- Job: the rear half of the cover round a robot's upper arm. It hides the screws at both ends and carries no arm load, only wiping and knocks.
- Datum: the first neck's end face, z = 0, on its axis.
- Necks: Ø86.8, from z = −6 to 0 and from 154 to 160. The second axis is parallel, 22 mm aside. Ø91 shoulders stand at −6 and 160; the cover should meet them flush.
- The halves part in the plane through both axes.
- Inside: a core of Ø82 near the necks and Ø77 at mid-length, following the sidestep.
- The front half has a 1.5 mm high tongue, its outer face 1.05 mm inside the skin. Two hooks at each end lie 0.5 to 5.5 mm inward of the neck's face; they spring out to radius 43.95, 8 to 9.5 mm behind the parting plane.
- Steam, milk splashes and detergent.
- 500 a year. It must come off without damage.

This cover needs a smooth skin and small catching features but little strength, so it is injection moulded in ABS with a 2.5 mm wall. The outside runs from Ø91 at the ends to Ø87 at the waist, which leaves 2 to 2.5 mm between shell and core.

At each end, the wall thins to about 2 mm to form a seat on the neck, with 0.07 to 0.13 mm of radial play. The 22 mm sidestep stops the closed cover from turning.

A 0.95 mm outer lip overlaps the front half's tongue; its rebate is 1.8 mm deep, so the tongue doesn't bottom. Four grooves take the hooks and leave at least 1.3 mm of wall behind them.

The cover must come off without damage. Square catching faces would lock it, about 0.5 mm deep, and the tongue keeps a blade from getting behind the lip to spread it. The grooves' catching faces therefore slope at 45°, so that a pull bends the hooks inward by the same 0.5 mm as closing does. Each hook still holds at least about 17 N: 9 N to bend it (1.2 × 5 mm, 6.4 mm free, ABS at 2,200 MPa), times 1.3 / 0.7 on the slope with a friction of 0.3. Dry ABS on ABS can reach 0.6: a hook then holds 9 × 1.6 / 0.4 = 36 N, and the blade below takes about 36 N × 5 mm = 0.18 N m to twist, which is still light work by hand.

The lip's edge has a notch 6 mm wide and 1 mm deep over each groove, where a plastic blade is twisted to part the halves. A blade 5 mm wide, turned by 30°, parts them by 5 × sin 30° − 1 = 1.5 mm; a hook slips out at about 0.6 mm. Behind each notch the tongue still laps the lip by 0.5 mm against splashes.

The front half's hooks are still square, and would scrape down the slope on their edges. Before that half is made, their catching faces must slope at 45° too; its designer is asked to run them from 8 mm behind the parting plane at their outer edge to 7.3 mm at their foot.

Seats and grooves run out through the shell's ends with 0.6° of draft. Two slides can therefore form them and pull out along the arm, while the half-round body leaves the mould sideways.

The part in CadQuery (millimetres):

```python
"""Upper arm back shell."""

import math
import cadquery as cq

UPPER_ARM = 280
ARM_STEP = 22  # the upper arm steps out by this, and the forearm back
RUN = 0.1
EDGE = 0.3
NECK = 6
BRANCH_UNDER = 0.5
BARREL_R, BRANCH_X = 46, 63  # of the large joint
SHELL_WALL, SHELL_SEAT, SHELL_SEAM, SHELL_DRAFT, SHELL_END, ARM_BEND = 2.5, 2, 0.025, 0.6, 0.15, 0.15
SHELL_LIP, TONGUE_HEIGHT, TONGUE_ROOM = 0.95, 1.5, 0.3  # the shells lap along both seams
HOOK_FROM, HOOK_TO, HOOK_REACH, HOOK_NOSE, HOOK_BARB = 0.5, 5.5, 8, 1.5, 0.45
CORE_HEAD = 6
BLADE_NOTCH, BLADE_NOTCH_DEPTH = 6, 1  # in the back shell's lips, over the hooks; a blade twisted there parts the shells

length = UPPER_ARM - 2 * BRANCH_X
waist = 2
branch_r = BARREL_R - BRANCH_UNDER
seat_r = branch_r - SHELL_SEAT
shell_z = SHELL_END - NECK
lean = math.tan(math.radians(SHELL_DRAFT))


def step_share(t):
    """How much of its step the arm has made: it runs straight, with a short bend at each end."""
    if t > 0.5:
        return 1 - step_share(1 - t)
    return (t * t / (2 * ARM_BEND) if t < ARM_BEND else t - ARM_BEND / 2) / (1 - ARM_BEND)


def arm_rows(z0, z1, count):
    """Centre x, height and radius of the arm's sections."""
    rows = []
    for k in range(count):
        z = z0 + (z1 - z0) * k / (count - 1)
        t = min(max(z / length, 0), 1)
        rows.append((ARM_STEP * step_share(t), z, branch_r - waist * math.sin(math.pi * t) ** 2))
    return rows


def half_body(inset, foot, *steps):
    """The back half of the arm, longer than it is. Its arc runs so far inside the skin, up to y = -foot; from there it steps on, by (inset, -y), to a flat face."""
    def outline(x, z, r):
        edge = [(math.sqrt((r - inset) ** 2 - foot ** 2), foot), *[(r - step, y) for step, y in steps]]
        corners = [cq.Vector(x + u, -y, z) for u, y in edge] + [cq.Vector(x - u, -y, z) for u, y in edge[::-1]]
        arc = cq.Edge.makeThreePointArc(corners[-1], cq.Vector(x, inset - r, z), corners[0])
        lines = [cq.Edge.makeLine(a, b) for a, b in zip(corners, corners[1:])]
        return cq.Wire.assembleEdges([arc, *lines])

    rows = arm_rows(-NECK - 1, length + NECK + 1, 31)
    return cq.Workplane(obj=cq.Solid.makeLoft([outline(*row) for row in rows]))


def beyond(z, way=1):
    """All that lies beyond a plane across the arm, which leans along it by the draft."""
    plane = cq.Plane(origin=(0, 0, z), xDir=(1, 0, 0), normal=(0, way * lean, way))
    return cq.Workplane(plane).box(400, 400, 400, centered=(True, True, False))


def far_end(tool):
    """The same tool at the other end of the arm."""
    x, z = ARM_STEP / 2, length / 2
    return tool.rotate((x, 0, z), (x, 1, z), 180)


def below_seam(r, depth):
    return math.sqrt(r * r - depth * depth), -depth


def shell_seat():
    """The bore at one end of the shell, which sits on the neck, with the two grooves for the hooks."""
    start, depth = CORE_HEAD + 1, 3 * NECK
    floor, mouth, top, bottom = seat_r + HOOK_BARB + RUN, seat_r - 1, HOOK_REACH, HOOK_REACH + HOOK_NOSE + EDGE
    bore = (
        cq.Workplane("YZ")
        .polyline([(0, start), (seat_r - RUN, start), (seat_r - RUN + depth * lean, start - depth), (0, start - depth)])
        .close()
        .revolve(360, (0, 0), (0, 1))
    )
    (x, y), slope = below_seam(floor, top), floor - mouth  # the catching face slopes at 45 degrees, so that a pull bends the hook inward
    corners = [(x - slope, y + slope), below_seam(mouth, bottom), below_seam(floor, bottom), (x, y)]
    near = cq.Wire.makePolygon([cq.Vector(u, v, start) for u, v in corners], close=True)
    far = near.offset2D(depth * lean, "intersection")[0].translate(cq.Vector(0, 0, -depth))
    groove = cq.Workplane(obj=cq.Solid.makeLoft([near, far]))
    return bore.union(groove).union(groove.mirror("YZ")).intersect(beyond(CORE_HEAD, -1))


# The outside, with drafted ends, and the room inside, with the rebate for the front shell's tongue
rebate = TONGUE_HEIGHT + TONGUE_ROOM
end = beyond(shell_z)
outside = half_body(0, SHELL_SEAM).intersect(end).intersect(far_end(end))
room = half_body(SHELL_WALL, rebate, (SHELL_LIP, rebate), (SHELL_LIP, -TONGUE_HEIGHT))

seat = shell_seat()

# each box notches both lips at one end; nothing else of the shell is so near the seam
notch = (
    cq.Workplane("XY")
    .box(2 * BARREL_R, 2 * BLADE_NOTCH_DEPTH, BLADE_NOTCH)
    .translate((0, 0, (HOOK_FROM + HOOK_TO) / 2))
)

result = (
    outside.cut(room)
    .cut(seat)
    .cut(far_end(seat))
    .cut(notch)
    .cut(far_end(notch))
)
```
